- Closes the drive end of a gantry beam and carries the toothed-belt pulley. 150 a year.
- Datum: beam end face, back face, mid-height.
- Beam end: three M8 threads 10 mm from the back, at heights -63, 0 and 63; 6 mm pins at (48, -76) and (108, -40), depth from the back and height.
- Pulley: upright axis 80.5 mm from the back; belt 45 mm wide, centred at height 42. Cheeks 79 mm across. Two bearings 50 x 80 x 16, 54 mm apart, and an 80 mm retaining ring above.
- Belt pretension 2,500 N in each run.
- On top, on the pulley axis: a coupling housing with a 95 mm spigot and four M8 at ±47 (along) and ±40 mm. A 95 mm sealing disc closes the underside.
- Carriage buffer, 16 mm across, at (130, 79), standing 6 mm proud.
- A front cover on three 9 mm grommets: 40 mm from the beam end at heights 9 and 53, and 60 mm at 31.
- Outer end: four M10 threads for feet, 31 mm from the back, at heights ±31 and ±62.
- The belt must be fed in from the front.

Two belt runs at 2,500 N pull the pulley toward the beam with 5 kN, so both bearings need true, well-supported seats. I mill the housing from a 6061 block, 147 x 143 x 186 mm; 150 a year do not pay for a casting die.

One 80 mm bore runs down from the top to the lower bearing's shoulder. Both seats are cut in one set-up, and the 79 mm cheeks pass through, so the pulley drops in complete with its bearings. Below the shoulder the bore narrows to 73 mm.

The pulley axis lies 70 mm from the beam, which leaves 30 mm of metal beside the bearing seat. An 87 x 54 mm window lets both belt runs through. For its first 30 mm it is open to the front, 50 mm high, to lead the belt in.

The second pin stands in a slot, so the pair locates without jamming. The front curves back 21 mm toward the outer end. A pointed recess there takes a blade to lift the cover's nose.

The model, in CadQuery:

```python
"""Drive housing."""

import math
import cadquery as cq

SIDES = (-1, 1)
LEAD_IN = 0.5
PITCH = {3: 0.5, 4: 0.7, 5: 0.8, 6: 1, 8: 1.25, 10: 1.5}
TAP_DRILL = {3: 2.5, 4: 3.3, 5: 4.2, 6: 5, 8: 6.8, 10: 8.5}
CLEARANCE = {3: 3.4, 4: 4.5, 5: 5.5, 6: 6.6, 8: 9, 10: 11}
COUNTERBORE = {4: 8, 5: 10, 6: 11, 8: 15}
DOWEL_SLOT_TRAVEL = 2
DOWEL_SLOT_PLAY = 0.02
TIE_Y, TIE_Z = -10, (-63, 0, 63)
PINS, PIN, PIN_LENGTH = [(-48, -76), (-108, -40)], 6, 20
BELT_WIDTH = 45
BELT_Z = 42
PULLEY_X = 70
PULLEY_Y = -80.5
PULLEY_FACE = BELT_WIDTH + 2
CHEEK_LENGTH = 3.5
B6010_OUTSIDE, B6010_WIDTH = 80, 16
BEARING_SPAN = PULLEY_FACE + 2 * CHEEK_LENGTH
BEARING_Z = (BELT_Z - BEARING_SPAN / 2 - B6010_WIDTH, BELT_Z + BEARING_SPAN / 2)
RING_Z = BEARING_Z[1] + B6010_WIDTH
RING_GROOVE = 83.5
RING_GROOVE_WIDTH = 2.65
HOUSING_LENGTH, HOUSING_DEPTH, HOUSING_TOP, HOUSING_NOSE, HOUSING_CURVE = 147, 143, 93, 122, 75
REGISTER, REGISTER_DEPTH, THROUGH_BORE = 95, 3, 73
KIT_HOLES = [(a * 47, PULLEY_Y + b * 40) for a in SIDES for b in SIDES]
FOOT_HOLE_Y, FOOT_HOLE_Z = -31, (-62, -31, 31, 62)
WINDOW, WINDOW_RADIUS = 87, 8.5
MOUTH_DEPTH, MOUTH_HALF = 30, 25  # so far the window is open toward the front, under the cover, to lead the belt in
COVER_Z = 31
COVER_RISE = 11
RECESS_Z, RECESS_HALF, RECESS_START, RECESS_TIP, RECESS_TIP_RADIUS, RECESS_SLOPE, RECESS_FLOOR = 37, 32, 85, 144, 3.2, 20, -119.5  # pointed recess at the cover's nose; its floor at the tip
COVER_PEGS = [(-40, -22), (-40, 22), (-60, 0)]
GROMMET = 9
GROMMET_LENGTH = 7
BUFFER_LENGTH = 20
BUFFER_HEIGHT = 6
BUFFER_POCKET = 20
BUFFER_STEM = 8
BUFFER_STEM_LENGTH = 8
BUFFER_SINK, Y_BUFFER = BUFFER_LENGTH - BUFFER_HEIGHT, (-130, 79)


def tapped(part, size, depth, points):
    """Blind threads on the current workplane; the first drill goes three pitches deeper."""
    return (
        part.pushPoints(points).hole(size, depth)
        .pushPoints(points).hole(TAP_DRILL[size], depth + 3 * PITCH[size])
    )


def bore(d, mouth, floor, centre):
    """An upright bore with a lead-in at its mouth."""
    way = math.copysign(LEAD_IN, floor - mouth)
    return (
        cq.Workplane("XZ", origin=(*centre, 0))
        .polyline([(0, mouth), (d / 2 + LEAD_IN, mouth), (d / 2, mouth + way), (d / 2, floor), (0, floor)])
        .close()
        .revolve(360, (0, 0, 0), (0, 1, 0))
    )


def rod(d, start, length):
    return cq.Workplane("XY", origin=start).circle(d / 2).extrude(length)


def housing_plan(curve, z, hand=-1):
    """Seen from above: the beam's end is at x = 0, and the front curves back toward the outer end."""
    return (
        cq.Workplane("XY", origin=(0, 0, z))
        .moveTo(0, 0)
        .lineTo(0, -HOUSING_DEPTH)
        .lineTo(hand * curve, -HOUSING_DEPTH)
        .tangentArcPoint((hand * HOUSING_LENGTH, -HOUSING_NOSE), relative=False)
        .lineTo(hand * HOUSING_LENGTH, 0)
        .close()
    )


def belt_mouth(hand):
    back, front = PULLEY_Y - WINDOW / 2 + 2 * WINDOW_RADIUS, -HOUSING_DEPTH - 2 * WINDOW_RADIUS
    return (
        cq.Workplane("YZ")
        .center((back + front) / 2, BELT_Z)
        .rect(back - front, 2 * MOUTH_HALF)
        .extrude(hand * MOUTH_DEPTH)
        .edges("|X")
        .fillet(WINDOW_RADIUS)
    )


def nose_recess(hand):
    """Its sloping floor runs out under the cover; a blade goes in here to lift the cover."""
    start = -hand * (RECESS_TIP - RECESS_START) / math.cos(math.radians(RECESS_SLOPE))
    outline = cq.Sketch()
    for s in SIDES:
        outline = outline.edge(
            cq.Edge.makeTangentArc(cq.Vector(start, s * RECESS_HALF, 0), cq.Vector(hand, -0.1 * s, 0), cq.Vector(0, 0, 0))
        )
    outline = (
        outline.segment((start, -RECESS_HALF), (start, RECESS_HALF))
        .assemble()
        .vertices()
        .fillet(RECESS_TIP_RADIUS)
        .reset()
    )
    return (
        cq.Workplane("XZ")
        .placeSketch(outline)
        .extrude(COVER_RISE)
        .rotate((0, 0, 0), (0, 0, 1), hand * RECESS_SLOPE)
        .translate((hand * RECESS_TIP, RECESS_FLOOR, RECESS_Z))
    )


def belt_window(hand):
    return (
        cq.Workplane("YZ")
        .center(PULLEY_Y, BELT_Z)
        .rect(WINDOW, BEARING_SPAN)
        .extrude(hand * PULLEY_X)
        .edges("|X")
        .fillet(WINDOW_RADIUS)
    )


hand = -1

axis, seat = (hand * PULLEY_X, PULLEY_Y), HOUSING_TOP - REGISTER_DEPTH
part = housing_plan(HOUSING_CURVE, -HOUSING_TOP, hand).extrude(2 * HOUSING_TOP)
for s in SIDES:
    part = part.cut(bore(REGISTER, s * HOUSING_TOP, s * seat, axis))
part = (
    part.cut(bore(B6010_OUTSIDE, seat, BEARING_Z[0], axis))
    .cut(rod(THROUGH_BORE, (*axis, -seat), 2 * seat))
    .cut(rod(RING_GROOVE, (*axis, RING_Z), RING_GROOVE_WIDTH))
    .cut(belt_window(hand))
    .cut(belt_mouth(hand))
    .cut(nose_recess(hand))
)

# outer end: ties and foot; points are (z, y)
part = (
    part.copyWorkplane(cq.Workplane("ZY", origin=(hand * HOUSING_LENGTH, 0, 0)))
    .pushPoints([(z, TIE_Y) for z in TIE_Z])
    .cboreHole(CLEARANCE[8], COUNTERBORE[8], 9)
)
part = tapped(part, 10, 15, [(z, FOOT_HOLE_Y) for z in FOOT_HOLE_Z])

# beam's end: dowels and buffer; points are (y, z)
# The second dowel's slot points at the first, and so only keeps the piece from turning.
first, second = PINS
pin_depth = PIN_LENGTH / 2 + 1
slot_angle = math.degrees(math.atan2(first[1] - second[1], first[0] - second[0]))
part = (
    part.copyWorkplane(cq.Workplane("YZ"))
    .pushPoints([first])
    .cskHole(PIN, PIN + 2 * LEAD_IN, 90, pin_depth)
    .pushPoints([first])
    .hole(PIN - 0.2, pin_depth + 0.5)
    .pushPoints([second])
    .slot2D(PIN + DOWEL_SLOT_TRAVEL, PIN + DOWEL_SLOT_PLAY, slot_angle)
    .cutBlind(-pin_depth)
    # The pocket in which a buffer bulges, and the hole for its stem.
    .pushPoints([Y_BUFFER])
    .cboreHole(BUFFER_STEM, BUFFER_POCKET, BUFFER_SINK, BUFFER_SINK + BUFFER_STEM_LENGTH + 1)
)

# front: grommets for the cover's pegs
part = (
    part.copyWorkplane(cq.Workplane("XZ", origin=(0, -HOUSING_DEPTH, 0)))
    .pushPoints([(-hand * x, COVER_Z + z) for x, z in COVER_PEGS])
    .hole(GROMMET, GROMMET_LENGTH + 1)
)

# top
part = part.copyWorkplane(cq.Workplane("XY", origin=(0, 0, HOUSING_TOP)))
part = tapped(part, 8, 16, [(hand * PULLEY_X + x, y) for x, y in KIT_HOLES])

result = part
```
